- Needed: 10,000 covers a year, to close the underside of a servo's metal case and carry its control board.
- Datum: centre of the case's lower face, x toward the lead, z up. The case is 40.7 x 20.4 mm outside, with a recess 39.4 x 19 mm, R2.1, 1.2 mm deep. The joint is sealed by a 0.6 mm rubber cord.
- Board: 0.8 mm thick, upper side at z -1.25, 15.4 mm wide, from a round end at x -17.3 to x 14.2. It has two 1.5 mm holes at x 11.6, y ±5.9. Parts under it need 2 mm.
- Four M2 screws enter from below at x ±17.6, y ±7.4. Heads are 4 mm across and 1.6 high, each with a sealing ring of 0.5 mm cord, and must not stand proud.
- A rubber grommet, 6.2 mm wide with its foot at z -4.1, sits in the end wall at x 20.35 and needs 0.3 mm of squeeze. Its top carries the cord across the wall's gap, on a step at z 0.7 with a lip inside it up to z 1.15.
- The bay leaves 8.5 mm below the case. Mud and spray.

Posts, pegs, seats and a sealing lip in one piece point to a moulding. Glass-filled nylon, PA6-GF30, keeps the screw seats stiff.

From the board's underside, 2.05 mm of room and a 1.1 mm floor give a height of 5.2 mm. The board rests on two ledges and two posts. Pegs of 1.56 mm grip its 1.5 mm holes, so it needs no screws.

A spigot 0.7 mm high enters the case's recess, and eight small ribs on it crush to centre the cover. The cord lies on the spigot, round a 1.15 mm lip. The 0.5 mm left above it squeezes it by 17 %, and the case's rim cannot nip it.

Screw heads sink into 4.1 mm seats, whose floors lie 1.7 mm above the underside. Above each a 0.4 mm step squeezes the ring by 20 %. The notch for the grommet is 5.6 mm wide. Inner walls have 1 degree of draft and outer ones 0.5. The underside has shallow corner reliefs.

CAD program (FreeCAD, mm):

```python
"""Bottom cover. Its underside lies on z = 0, so the brief's datum, the case's lower face, is at z = 5.2."""

import math

import FreeCAD as App
import Part
from FreeCAD import Vector

LENGTH, WIDTH, CORNER_R = 40.7, 20.4, 0.8
SCREW_X, SCREW_Y = 17.6, 7.4
CORNERS = [(sx * SCREW_X, sy * SCREW_Y) for sx in (-1, 1) for sy in (-1, 1)]
DRAFT = 1
SIDE_DRAFT = 0.5
BREAK = 0.1
BEVEL = 0.2
LEAD_IN = 0.3
PLAY = 0.1
COVER_H, RELIEF, RELIEF_H = 5.2, 5, 0.9
COVER_FLOOR, FLOOR_R, POST_R = 1.1, 0.5, 2.9
SPIGOT_R, SPIGOT_H, LIP_R, LIP_H, LIP_T = 2.05, 0.7, 1.4, 1.15, 0.65  # the gasket lies on the spigot, round the lip
HEAD_SEAT_D, HEAD_SEAT_Z, RING_SEAT_D, RING_SEAT_H = 4.1, 1.7, 3.2, 0.4
NOTCH_W = 5.6
NOTCH_Z = 1.4
LEDGE_X, LEDGE_W, LEDGE_Y = -9, 1, 7
PEGS, PEG_HOLE_D, PEG_PRESS, PEG_H, PEG_POST_D = [(11.6, -5.9), (11.6, 5.9)], 1.5, 0.06, 1.1, 2.4
CASE_H = 17.5
RIM_Z = COVER_H + CASE_H
LOWER_RECESS_R = 2.1
RECESS_H = 1.4
CRUSH_D, CRUSH_X, CRUSH_Y = 1, 14, 5  # ribs that centre and hold the cover in the case
DECK_Z = RIM_Z - RECESS_H
SCREW_HOLE_D = 2.2
MOTOR_L = 17
BOARD_T = 0.8
FOAM_SQUEEZED = 0.35
BOARD_Z = DECK_Z - MOTOR_L - FOAM_SQUEEZED  # its bare side; the parts face the cover


def inset(height, draft):
    """How far a wall with that draft leans over that height."""
    return height * math.tan(math.radians(draft))


def loft(low, high):
    """The solid with straight walls between two outlines."""
    return Part.makeLoft([low, high], True, True)


def polar(x, y, z, radius, angle):
    """The point at that radius and angle round (x, y)."""
    a = math.radians(angle)
    return Vector(x + radius * math.cos(a), y + radius * math.sin(a), z)


def outline(arcs):
    """A closed wire of arcs, each given by three points, and the lines that join them."""
    edges = []
    for i, arc in enumerate(arcs):
        start = arcs[i - 1][2]
        if start.distanceToPoint(arc[0]) > 1e-6:
            edges.append(Part.LineSegment(start, arc[0]).toShape())
        edges.append(Part.Arc(*arc).toShape())
    return Part.Wire(edges)


def rounded_rectangle(length, width, radius, z=0):
    """A rectangle with round corners, centred on the Z axis."""
    x, y = length / 2 - radius, width / 2 - radius
    centres = ((x, y, 0), (-x, y, 90), (-x, -y, 180), (x, -y, 270))
    return outline([[polar(cx, cy, z, radius, a + turn) for turn in (0, 45, 90)] for cx, cy, a in centres])


def rectangle(x, y, length, width, z):
    """A rectangle centred on (x, y)."""
    dx, dy = length / 2, width / 2
    points = [Vector(x + sx * dx, y + sy * dy, z) for sx, sy in ((-1, -1), (1, -1), (1, 1), (-1, 1))]
    return Part.makePolygon(points + points[:1])


def rim(radius, z=0):
    """The outline that runs round the four case screws at that distance."""
    return rounded_rectangle(2 * (SCREW_X + radius), 2 * (SCREW_Y + radius), radius, z)


def crush_ribs(recess_r, height, tip_h, z):
    """Eight ribs, a little proud of that recess of the case, which stand at that height and taper to their tips."""
    rib_r = recess_r + PLAY / 2 - CRUSH_D / 2
    ribs = []
    for x, y in ((CRUSH_X, SCREW_Y + rib_r), (SCREW_X + rib_r, CRUSH_Y)):
        for sx in (-1, 1):
            for sy in (-1, 1):
                rib = Part.makeCylinder(CRUSH_D / 2, height - tip_h, Vector(sx * x, sy * y, z))
                tip = Part.makeCone(CRUSH_D / 2, BREAK, tip_h, Vector(sx * x, sy * y, z + height - tip_h))
                ribs.append(rib.fuse(tip))
    return ribs


def cover_room(z, lean=0):
    """The inside of the bottom cover, between its four screw posts, with its walls moved in by lean."""
    # The corner rounds touch the wall and the post; their centres stay put as the walls lean
    off = LIP_R - 2 * LIP_T
    along = math.sqrt((POST_R + LIP_T) ** 2 - off**2)
    a = math.degrees(math.atan2(off, along))
    round_r, post_r = LIP_T - lean, POST_R + lean
    side = [polar(SCREW_X + off, SCREW_Y - along, z, round_r, t) for t in (0, (90 + a) / 2, 90 + a)]
    post = [polar(SCREW_X, SCREW_Y, z, post_r, t) for t in (270 + a, 225, 180 - a)]
    end = [polar(SCREW_X - along, SCREW_Y + off, z, round_r, t) for t in (-a, (90 - a) / 2, 90)]
    arcs = []
    for sx, sy in ((1, 1), (-1, 1), (-1, -1), (1, -1)):
        corner = [[Vector(sx * p.x, sy * p.y, p.z) for p in arc] for arc in (side, post, end)]
        if sx * sy < 0:
            corner = [arc[::-1] for arc in corner[::-1]]
        arcs += corner
    return outline(arcs)


def cover_notch():
    """The notch that holds the grommet."""
    lean = inset(COVER_H, DRAFT)
    return loft(
        rectangle(LENGTH / 2, 0, 2 * POST_R, NOTCH_W, NOTCH_Z),
        rectangle(LENGTH / 2, 0, 2 * (POST_R + lean), NOTCH_W + 2 * lean, NOTCH_Z + COVER_H),
    )


lean = inset(COVER_H, SIDE_DRAFT)
cover = loft(
    rounded_rectangle(LENGTH - 2 * lean, WIDTH - 2 * lean, CORNER_R - lean),
    rounded_rectangle(LENGTH, WIDTH, CORNER_R, COVER_H),
)
cover = cover.makeChamfer(BEVEL, [e for e in cover.Edges if abs(e.CenterOfMass.z) < 1e-4])
lean = inset(RELIEF_H, 3 * DRAFT)
relief = loft(
    rounded_rectangle(2 * RELIEF, 2 * RELIEF, CORNER_R),
    rounded_rectangle(2 * (RELIEF - lean), 2 * (RELIEF - lean), CORNER_R - lean, RELIEF_H),
)
for sx in (-1, 1):
    for sy in (-1, 1):
        cover = cover.cut(relief.translated(Vector(sx * LENGTH / 2, sy * WIDTH / 2, 0)))

# Spigot in the case, and the lip that keeps the gasket inside the spigot's edge
spigot_top = COVER_H + SPIGOT_H
spigot = loft(rim(SPIGOT_R, COVER_H), rim(SPIGOT_R - inset(SPIGOT_H, SIDE_DRAFT), spigot_top))
spigot = spigot.makeChamfer(BREAK, [e for e in spigot.Edges if abs(e.CenterOfMass.z - spigot_top) < 1e-4])
cover = cover.fuse(spigot).removeSplitter()
cover = cover.multiFuse(crush_ribs(LOWER_RECESS_R, SPIGOT_H, BEVEL, COVER_H)).removeSplitter()
lip = loft(rim(LIP_R, COVER_H), rim(LIP_R - inset(LIP_H, SIDE_DRAFT), COVER_H + LIP_H))
cover = cover.fuse(lip).removeSplitter()
room = loft(
    cover_room(COVER_FLOOR, inset(COVER_H + LIP_H - COVER_FLOOR, DRAFT)),
    cover_room(COVER_H + LIP_H),
)
room = room.makeFillet(FLOOR_R, [e for e in room.Edges if abs(e.CenterOfMass.z - COVER_FLOOR) < 1e-4])
cover = cover.cut(room)

# Two ledges and two posts carry the board, and the posts' pegs hold it
post_top = BOARD_Z - BOARD_T
post_h = post_top - COVER_FLOOR
lean = inset(post_h, DRAFT)
supports = []
for y in (-LEDGE_Y - LEDGE_W, LEDGE_Y + LEDGE_W):
    supports.append(
        loft(
            rectangle(LEDGE_X, y, LEDGE_W, 2 * LEDGE_W, COVER_FLOOR),
            rectangle(LEDGE_X, y, LEDGE_W - 2 * lean, 2 * (LEDGE_W - lean), post_top),
        )
    )
peg_r = (PEG_HOLE_D + PEG_PRESS) / 2
for x, y in PEGS:
    post = Part.makeCone(PEG_POST_D / 2, PEG_POST_D / 2 - lean, post_h, Vector(x, y, COVER_FLOOR))
    peg = Part.makeCylinder(peg_r, PEG_H - LEAD_IN, Vector(x, y, post_top))
    tip = Part.makeCone(peg_r, peg_r - LEAD_IN, LEAD_IN, Vector(x, y, post_top + PEG_H - LEAD_IN))
    supports.append(post.multiFuse([peg, tip]).removeSplitter())
cover = cover.multiFuse(supports).removeSplitter()

cover = cover.cut(cover_notch())
for x, y in CORNERS:
    cover = cover.cut(Part.makeCylinder(HEAD_SEAT_D / 2, HEAD_SEAT_Z, Vector(x, y, 0)))
    cover = cover.cut(Part.makeCylinder(RING_SEAT_D / 2, HEAD_SEAT_Z + RING_SEAT_H, Vector(x, y, 0)))
    cover = cover.cut(Part.makeCylinder(SCREW_HOLE_D / 2, COVER_H + LIP_H, Vector(x, y, 0)))

result = cover.removeSplitter()
Part.show(result)
```
